A small boat servo needs a lid under its circuit board, 200,000 times a year, tight against spray once sealant is in the joint. Measured down from the seam, with x from the cable end and y from the middle (mm), the 28 x 13.4 case above sends a lip 0.6 down, 0.56 in from the edge; the board's underside is at 4.2, with components 1.45 tall below it, and sits on pegs at x 11.7, y ±4.1 that a knock must not shake it off. Four 1.4 mm screws at x 1.7 and 26.3, y ±5 clamp the lid, their heads (2.66 across, 1.16 high) seating at 5.5 and not standing proud; a soft cable seal, 4.9 x 2.7 before it is squeezed into its 4.6 x 2.4 window, passes the end wall, centred at 0.6, and the lid may be 7.5 deep.

Depth is shared between the components and the screw heads. A floor of 0.8 mm in a lid 6.7 mm deep leaves 1.7 mm under the board, so the tallest component clears by 0.25 mm.

The heads sit in corner notches 1.2 mm deep, just inside the bottom face. Round each notch the plastic forms a ledge, and two ribs rise from the floor beneath the board's pegs. Ledges and ribs stop 0.3 mm short of the board: close enough to keep it on its pegs in a knock, and far enough that glue and lacquer don't hold the lid off its seam.

The rim is recessed with 0.06 mm of play round the case's lip, which the sealant fills. The cable window breaks through the rim, so the seal is laid in and pinched as the lid closes. Injection moulded PBT-GF30 suits the volume. Outside and hollow are drafted by 0.5 degrees, and the hollow's floor is rounded.

The part in CadQuery (millimetres):

```python
"""Bottom cover. z runs up from its outer bottom face, so the seam lies at z = 6.7; x and y are as in the brief."""

from math import copysign
import cadquery as cq

LENGTH = 28
WIDTH = 13.4
CORNER_R = 1.0
WALL = 1.0
FLOOR = 0.8  # of the bottom cover, which keeps clear of the board's tallest parts
DRAFT = 0.5
LOWER_SEAM = 6.7
SEAM_BREAK = 0.12
BOTTOM_R = 0.4
NOTCH, NOTCH_DEPTH = 3.2, 1.2  # the corner recesses of the screw heads
LIP_INSET, LIP_HEIGHT, LIP_PLAY = 0.56, 0.6, 0.06  # the play takes the sealant
SCREW_INSET = 1.7
SCREW_CLEAR_D = 1.65
BOSS_R = 1.5
DECK_Z = 18.6
RIB = 1.0
INSIDE_R = 0.35
MOTOR_LENGTH = 15
BOARD_THICK = 0.8
BOARD_PLAY = 0.3  # over the bottom cover's ribs and ledges, for the board's glue, lacquer and thickness
MOTOR_GAP = 0.3
BOARD_TOP = DECK_Z - MOTOR_LENGTH - MOTOR_GAP
BOARD_Z = BOARD_TOP - BOARD_THICK
LEG_X = 11.7
LEG_Y = 4.1
LEG_WIDTH = 2.4
LEGS = [(LEG_X, side * LEG_Y) for side in (-1, 1)]
EXIT_Z = 6.1
EXIT_WIDTH, EXIT_HEIGHT, EXIT_R = 4.6, 2.4, 0.6
SCREWS = [(x, side * (WIDTH / 2 - SCREW_INSET)) for x in (SCREW_INSET, LENGTH - SCREW_INSET) for side in (-1, 1)]
CORNERS = [(x, side * WIDTH / 2) for x in (0, LENGTH) for side in (-1, 1)]
BOSS_SIZE = SCREW_INSET + BOSS_R


def level(z):
    return cq.Workplane("XY", origin=(0, 0, z))


def rounded_rects(points, length, width, radius):
    return cq.Sketch().push(points).rect(length, width).reset().vertices().fillet(radius).reset()


def case_outline(inset=0):
    return rounded_rects([(LENGTH / 2, 0)], LENGTH - 2 * inset, WIDTH - 2 * inset, CORNER_R - inset)


def room_outline(boss=BOSS_SIZE):
    """The inside of the case, between its four corner bosses."""
    boss_corners = cq.selectors.BoxSelector(
        (boss - 0.1, boss - WIDTH / 2 - 0.1, -1),
        (LENGTH - boss + 0.1, WIDTH / 2 - boss + 0.1, 1),
    )
    return (
        cq.Sketch()
        .push([(LENGTH / 2, 0)])
        .rect(LENGTH - 2 * WALL, WIDTH - 2 * WALL)
        .reset()
        .push(CORNERS)
        .rect(2 * boss, 2 * boss, mode="s")
        .reset()
        .vertices(boss_corners)
        .fillet(boss - SCREW_INSET)
        .reset()
        .vertices("<X or >X or <Y or >Y")
        .fillet(WALL / 2)
        .reset()
    )


cover = (
    level(LOWER_SEAM)
    .placeSketch(case_outline())
    .extrude(-LOWER_SEAM, taper=DRAFT)
    .faces("<Z")
    .edges()
    .fillet(BOTTOM_R)
    .faces(">Z")
    .edges()
    .chamfer(SEAM_BREAK)
)

# the hollow; ledges over the screw notches catch the board in a knock
room = level(LOWER_SEAM).placeSketch(room_outline()).extrude(BOARD_Z - BOARD_PLAY - LOWER_SEAM, taper=DRAFT)
hollow = (
    level(LOWER_SEAM)
    .placeSketch(room_outline(boss=NOTCH + WALL))
    .extrude(FLOOR - LOWER_SEAM, taper=DRAFT)
    .faces("<Z")
    .edges()
    .fillet(INSIDE_R)
)
cover = cover.cut(room).cut(hollow)

# two ribs keep the board on its pegs
ribs = (
    level(FLOOR)
    .pushPoints([(x, y + copysign(WALL / 2, y)) for x, y in LEGS])
    .rect(RIB, LEG_WIDTH + WALL)
    .extrude(BOARD_Z - BOARD_PLAY - FLOOR, taper=DRAFT)
)
cover = cover.union(ribs)

lip = level(LOWER_SEAM).placeSketch(case_outline(LIP_INSET - LIP_PLAY)).extrude(-LIP_HEIGHT)
notches = (
    level(0)
    .placeSketch(rounded_rects(CORNERS, 2 * NOTCH, 2 * NOTCH, NOTCH - SCREW_INSET))
    .extrude(NOTCH_DEPTH, taper=DRAFT)
)
screw_holes = (
    level(LOWER_SEAM)
    .pushPoints(SCREWS)
    .circle(SCREW_CLEAR_D / 2)
    .extrude(-LOWER_SEAM, taper=DRAFT)
)

# The window that the lower seam leaves for the cable seal.
cable_exit = (
    cq.Workplane("YZ", origin=(-1, 0, EXIT_Z))
    .rect(EXIT_WIDTH, EXIT_HEIGHT)
    .extrude(2 + WALL)
    .edges("|X")
    .fillet(EXIT_R)
)

result = cover.cut(lip).cut(notches).cut(screw_holes).cut(cable_exit)
```
